In the neck of a robot wrist a hollow shaft runs in two ball bearings inside one 100 mm bore. Design what sits between the front bearing and the reducer that closes the bore.

Zero is the rear face of the front bearing's outer ring (100 mm outside). The reducer's nose stands at 69.0 mm. The rear bearing, 90 mm outside and 18 wide, belongs at 47 to 65 mm, and a shaft seal of 90 mm outside and 10 wide at 13 to 23 mm. Your part has to hold both.

It also passes the mitre gear's thrust, up to 300 N, from the front bearing to the reducer. Gear oil stands on the front side and must not get past, inside or outside your part. The reducer has to seat on its own face, not on yours. Yearly need: 300.

A plain sleeve can do all four jobs. It is 99.97 mm outside, to slide into the bore, and 90.02 inside, so that the rear bearing's ring slides in and the seal is held by its own oversize.

Its length is 68.9 mm. That leaves 0.1 mm before the reducer's nose, so the reducer seats on its flange and the front bearing has next to no play.

The seal shuts the inside. Outside, an O-ring groove 4 mm wide and 2.4 deep lies 34 mm from the front, between seal and bearing, so that neither sits over the thin place. The wall there is 2.6 mm, or 750 mm² all round; 300 N is 0.4 MPa.

With so little stress, drawn S355 tube will do. It is close to size already and is turned, grooved and blackened. Chamfers of 0.8 mm lead seal and bearing in.

The model, in build123d:

```python
"""Bearing spacer."""

import math
from functools import cache
from build123d import *

LEAD = 0.8  # lead-in chamfers
BEARINGS = {"6004": (20, 42, 12), "6005": (25, 47, 12), "6011": (55, 90, 18), "6012": (60, 95, 18), "6309": (45, 100, 25), "16012": (60, 95, 11),
            "61904": (20, 37, 9), "61905": (25, 42, 9), "61909": (45, 68, 12), "SL045010": (50, 80, 40)}
WRIST_BACK = 345  # from the wrist's centre to the A4 output
CROSS_AT = 180
LARGE_MITRE = dict(teeth=32, face=13, hub=58, back=66)
RING_PLAY = 0.02
BEARING_SPACER = (BEARINGS["6011"][1] + RING_PLAY, 99.97, LARGE_MITRE["back"] + BEARINGS["6309"][2], WRIST_BACK - CROSS_AT - 5.1)  # bore, outside, from, to
SPACER_GROOVE = 125


def outline(corners):
    """A flat face through corners (x, y); a third number rounds that corner."""
    points, ends = [Vector(*c[:2]) for c in corners], []
    for k, corner in enumerate(corners):
        at = points[k]
        if len(corner) < 3:
            ends.append([at])
            continue
        a, b = (points[k - 1] - at).normalized(), (points[(k + 1) % len(points)] - at).normalized()
        half = math.radians(a.get_angle(b)) / 2
        ends.append([at + a * (corner[2] / math.tan(half)), at + (a + b).normalized() * (corner[2] / math.sin(half) - corner[2]), at + b * (corner[2] / math.tan(half))])
    arcs = [Edge.make_three_point_arc(*e) for e in ends if len(e) == 3]
    lines = [Edge.make_line(p[-1], q[0]) for p, q in zip(ends, ends[1:] + ends[:1]) if (p[-1] - q[0]).length > 1e-6]
    return Face(Wire(arcs + lines))


def turn(corners, on=Plane.XY, mode=Mode.ADD):
    """Revolves corners (radius, height) about the plane's normal."""
    revolve(outline(corners).moved(on.location * Plane.XZ.location), Axis(on.origin, on.z_dir), mode=mode)


def stepped(steps, edge=LEAD):
    """The outline of a shaft from its steps (diameter, from, to), with chamfered ends; a gap between two steps is a cone."""
    points = [(d / 2, z) for d, *ends in steps for z in ends]
    (r0, z0), (r1, z1) = points[0], points[-1]
    return [(r0 - edge, z0), (r0, z0 + edge), *points[1:-1], (r1, z1 - edge), (r1 - edge, z1)]


def bore_profile(d, z0, z1):
    return [(d / 2 + LEAD, z1), (d / 2, z1 - LEAD), (d / 2, z0 + LEAD), (d / 2 + LEAD, z0)]


def bush(inner, outer, z0, z1):
    with BuildPart() as sleeve:
        turn(stepped([(outer, z0, z1)]) + bore_profile(inner, z0, z1))
    return sleeve.part


@cache
def make_bearing_spacer():
    """It passes the mitre gear's thrust from the 6309 to the A4 reducer, and carries the quill's second bearing and the seals that shut the neck's oil bath.
    Z runs rearward from the apex of the mitre gears: the brief's zero, the front bearing's rear face, lies at Z = 91."""
    with BuildPart() as spacer:
        add(bush(*BEARING_SPACER))
        o_ring_groove(BEARINGS["6309"][1], SPACER_GROOVE)
    return spacer.part


GROOVE = (2.4, 4)


def o_ring_groove(d, z):
    deep, wide = GROOVE
    turn([(d / 2 - deep, z - wide / 2), (d / 2 + 1, z - wide / 2), (d / 2 + 1, z + wide / 2), (d / 2 - deep, z + wide / 2)], mode=Mode.SUBTRACT)


result = make_bearing_spacer()
```
